Design the panel that holds the rear sockets of a laboratory sample changer. Positions are from the middle of its outer face, at the level of the base plate it stands on; x runs to the left as seen from outside.

- Three round sockets at x = -42, -19 and 4, height 16.5 mm. Each has an M12 body with a flat 5.4 mm above its axis, and must not turn when a plug is screwed on.
- A USB socket behind the panel at x = 35, same height, with M3 threads 28 mm apart.
- Two spare slots at heights 35.5 and 55.5 mm, each closed from outside by a 120 x 19 mm plate with M3 screws 110 mm apart.
- The base plate has M4 threads at x = ±56, 12 mm inward of the outer face.
- The housing's opening just outside is 122 mm wide and 65.5 mm high, and no gap may show.
- Plugs push with up to 50 N. Splashes are possible.
- Yearly need: 600.

An angle from one sheet gives both the upright face and a foot for the two base screws. It is laser-cut from 1.5 mm steel, bent once and zinc plated. At 130 mm wide and 69.5 mm high it overlaps the housing's opening by 4 mm at the sides and top.

The foot reaches 22 mm inward and has 4.5 mm holes. A 50 N push at 16.5 mm height bends the sheet above the foot with 825 N mm. On a section of 130 x 1.5 mm that is 17 MPa, so no gusset is needed.

The round holes are 12.2 mm with a flat 5.5 mm above the centre, which stops the sockets from turning. The USB opening is 15 x 8 mm.

The spare slots are 96 x 13 mm, so their closing plates overlap by 3 mm above and below. Holes of 4.2 mm beside them take pressed-in M3 nuts, because the sheet is too thin for a useful thread.

The part in build123d (millimetres):

```python
"""Connector panel."""

from math import dist, radians, tan
from build123d import *

FOOT_H = 9
CHASSIS_T = 1.5
DECK = FOOT_H + CHASSIS_T
PANEL_Y, PANEL_T, PANEL_W, PANEL_TOP, PANEL_FOOT = 374.5, 1.5, 130, 80, 22
PANEL_SCREWS = [(s * 56, PANEL_Y - 12) for s in (1, -1)]
SOCKET_Z = 27
TITRATOR_X, KEYPAD_X, STIRRER_X, USB_X = -42, -19, 4, 35
SOCKET_D, SOCKET_FLAT, USB_PITCH = 12, 5.4, 28  # M12 x 1 panel sockets, with a flat against turning
BLANKS, BLANK_SIZE, BLANK_PITCH = (46, 66), (120, 19), 110
SMALL_CLINCH_HOLE = 4.2
ADD, CUT, KEEP = Mode.ADD, Mode.SUBTRACT, Mode.INTERSECT
UP = (0, 0, 1)
FRONT = (0, -1, 0)
REAR = (0, 1, 0)
RIGHT = (1, 0, 0)


def across(axis, level, u=0, v=0):
    """The plane square to an axis at a level; u and v are the other two coordinates, in their order."""
    if axis == "X":
        return Plane((level, u, v), x_dir=REAR, z_dir=RIGHT)
    return Plane((u, level, v), x_dir=RIGHT, z_dir=FRONT) if axis == "Y" else Plane((u, v, level))


def unit(axis):
    return Vector({"X": RIGHT, "Y": REAR, "Z": UP}[axis])


def slab(x, y, z, mode=ADD):
    with Locations((min(x), min(y), min(z))):
        Box(abs(x[1] - x[0]), abs(y[1] - y[0]), abs(z[1] - z[0]), align=Align.MIN, mode=mode)


def rod(d, start, end, at=((0, 0),), axis="Z", mode=ADD):
    """Round bosses or holes from one level to another; a pair of diameters tapers them."""
    foot = (Align.CENTER, Align.CENTER, Align.MIN)
    with Locations(*[Location(Plane(across(axis, start, *p).origin, z_dir=unit(axis) * (end - start))) for p in at]):
        if isinstance(d, tuple):
            Cone(d[0] / 2, d[1] / 2, abs(end - start), align=foot, mode=mode)
        else:
            Cylinder(d / 2, abs(end - start), align=foot, mode=mode)


def oblong(plane, w, h, r):
    with BuildSketch(plane) as sketch:
        if r >= min(w, h) / 2 - 1e-6:
            SlotOverall(max(w, h), min(w, h), rotation=0 if w > h else 90)
        elif r > 0:
            RectangleRounded(w, h, r)
        else:
            Rectangle(w, h)
    return sketch.sketch


def pad(w, h, r, start, end, at=((0, 0),), axis="Z", draft=0, mode=ADD):
    """Rounded pads or pockets that narrow from start to end by the draft angle."""
    less = abs(end - start) * tan(radians(draft))
    for p in at:
        first = oblong(across(axis, start, *p), w, h, r)
        if draft:
            loft([first, oblong(across(axis, end, *p), w - 2 * less, h - 2 * less, r and r - less)], ruled=True, mode=mode)
        else:
            extrude(first, abs(end - start), dir=unit(axis) * (end - start), mode=mode)


def figure(plane, points):
    """A polygon; a third number rounds that corner."""
    with BuildSketch(plane) as sketch:
        Polygon(*[p[:2] for p in points], align=None)
        for p in points:
            if len(p) > 2:
                fillet(sketch.vertices().sort_by_distance((*p[:2], 0))[0], p[2])
    return sketch.sketch


def prism(points, start, end, axis="Z", mode=ADD):
    extrude(figure(across(axis, start), points), abs(end - start), dir=unit(axis) * (end - start), mode=mode)


def folded(line, t, start, end, axis):
    """Sheet of thickness t along a centre line with square bends of inside radius t."""
    ways = [((b[0] - a[0]) / dist(a, b), (b[1] - a[1]) / dist(a, b)) for a, b in zip(line, line[1:])]
    sides = {1: [], -1: []}
    for p, a, b in zip(line, ways[:1] + ways, ways + ways[-1:]):
        turn = round(a[0] * b[1] - a[1] * b[0])
        out = (-a[1] - b[1], a[0] + b[0]) if turn else (-a[1], a[0])
        for side, points in sides.items():
            points.append((p[0] + side * out[0] * t / 2, p[1] + side * out[1] * t / 2) + ((t if side == turn else 2 * t,) if turn else ()))
    prism(sides[1] + sides[-1][::-1], start, end, axis)


BLANK_SCREWS = [(s * BLANK_PITCH / 2, z) for z in BLANKS for s in (1, -1)]
USB_SCREWS = [(USB_X + s * USB_PITCH / 2, SOCKET_Z) for s in (1, -1)]

t = PANEL_T
with BuildPart() as panel:
    folded([(-PANEL_FOOT, t / 2), (-t / 2, t / 2), (-t / 2, PANEL_TOP - DECK)], t, -PANEL_W / 2, PANEL_W / 2, "X")
    rod(4.5, 0, t, [(x, y - PANEL_Y) for x, y in PANEL_SCREWS], mode=CUT)
    with BuildPart(mode=CUT):
        rod(SOCKET_D + 0.2, -t, 0, [(x, SOCKET_Z - DECK) for x in (TITRATOR_X, KEYPAD_X, STIRRER_X)], "Y")
        slab((-PANEL_W, PANEL_W), (-t, 0), (0, SOCKET_Z - DECK + SOCKET_FLAT + 0.1), KEEP)
    pad(15, 8, 1, -t, 0, [(USB_X, SOCKET_Z - DECK)], "Y", mode=CUT)
    rod(3.4, -t, 0, [(x, z - DECK) for x, z in USB_SCREWS], "Y", CUT)
    pad(BLANK_PITCH - 14, BLANK_SIZE[1] - 6, 1, -t, 0, [(0, z - DECK) for z in BLANKS], "Y", mode=CUT)
    rod(SMALL_CLINCH_HOLE, -t, 0, [(x, z - DECK) for x, z in BLANK_SCREWS], "Y", CUT)

result = panel.part
```
